Each drive wheel of our driverless vehicle sits on a swing arm, and the arm's pivot pin is held by a pair of these lugs. Please design the lug.

Take the pin's axis as datum. The pin is 15.95 mm in diameter. The flat underside of the vehicle's floor plate, 6 mm mild steel, lies 37 mm above it. The two lugs of a pair stand 39 mm apart, face to face, with the arm between them. Stay within 50 mm below the axis, for ground clearance.

When the vehicle rocks onto its drive wheels and a tyre is pushed sideways on a dry floor, one lug sees up to 5.6 kN across the pin, in any direction, and 1.2 kN along it. The arm swings only a few degrees. Floors are wet with coolant. The pin must turn freely in both lugs of a pair, so their holes have to line up. We need 400 a year.

The lug is a short bracket between a steel plate and a pin, so I make it from 10 mm S235, laser-cut and welded to the plate. The pair is drilled and reamed to 16 mm in line after welding, because weld shrinkage would spoil holes finished earlier.

The outline widens from the pin to 64 mm at the plate, where bending is greatest. Across the pin, 5.6 kN x 37 mm = 207 N m on 10 x 64² / 6 = 6830 mm³ gives 30 MPa. Along the pin, 1.2 kN x 37 mm = 44 N m on 64 x 10² / 6 = 1070 mm³ gives 42 MPa. Together that is far below the steel's 235 MPa yield.

Pressure in the hole is 5600 / (16 x 10) = 35 MPa. Below the hole 10 mm of steel remain, and the lug ends 18 mm under the axis with rounded corners. Powder coat keeps the coolant off all but the hole, which is masked. Bare steel there would rust and bind the pin, so holes and pin get water-resistant grease when the pin goes in.

CAD program (build123d, mm):

```python
"""Pivot lug, drawn flat: the pin's axis is Z, and Y points up to the floor plate."""

from functools import cache
from build123d import *

LEDGE_Z = 145
SKIRT_SHEET = 2
PLATE_T = 6
PLATE_Z = LEDGE_Z - SKIRT_SHEET  # top of the base plate
BELLY_Z = PLATE_Z - PLATE_T
WHEEL_D = 200
PIVOT_D = 16
LUG_T = 10


def half_section(*corners):
    """What is revolved about Z: corners (radius, z), or (radius, z, chamfer)."""
    points = []
    for before, (r, z, *size), after in zip(corners[-1:] + corners, corners, corners[1:] + corners[:1]):
        here = Vector(r, z)
        points += [here + (Vector(*to[:2]) - here).normalized() * size[0] for to in (before, after)] if size else [here]
    return Plane.XZ * Face(Wire.make_polygon(points))


def outline(*corners, plane=Plane.XY):
    """A flat shape: corners (x, y), or (x, y, radius)."""
    with BuildSketch() as shape:
        Polygon(*(corner[:2] for corner in corners), align=None)
        for x, y, radius in (corner for corner in corners if len(corner) > 2):
            fillet(shape.vertices().sort_by_distance((x, y, 0))[0], radius)
    return plane * shape.sketch.face()


def hole_shape(*steps):
    return Solid.revolve(half_section((0, 0), *steps, (0, steps[-1][1])) if steps[-1][0] else half_section((0, 0), *steps), 360, Axis.Z)


def plain(d, depth):
    return hole_shape((d / 2, 0), (d / 2, -depth))


def drill(spots, shape):
    with Locations(*spots):
        add(shape, mode=Mode.SUBTRACT)


AXLE_Z = WHEEL_D / 2


@cache
def make_pivot_lug():
    high = BELLY_Z - AXLE_Z
    with BuildPart() as lug:
        extrude(outline((-32, high), (-17, -18, 16), (17, -18, 16), (32, high)), LUG_T, dir=(0, 0, 1))
        drill([Pos(0, 0, LUG_T)], plain(PIVOT_D, LUG_T))
    return lug.part


result = make_pivot_lug()
```
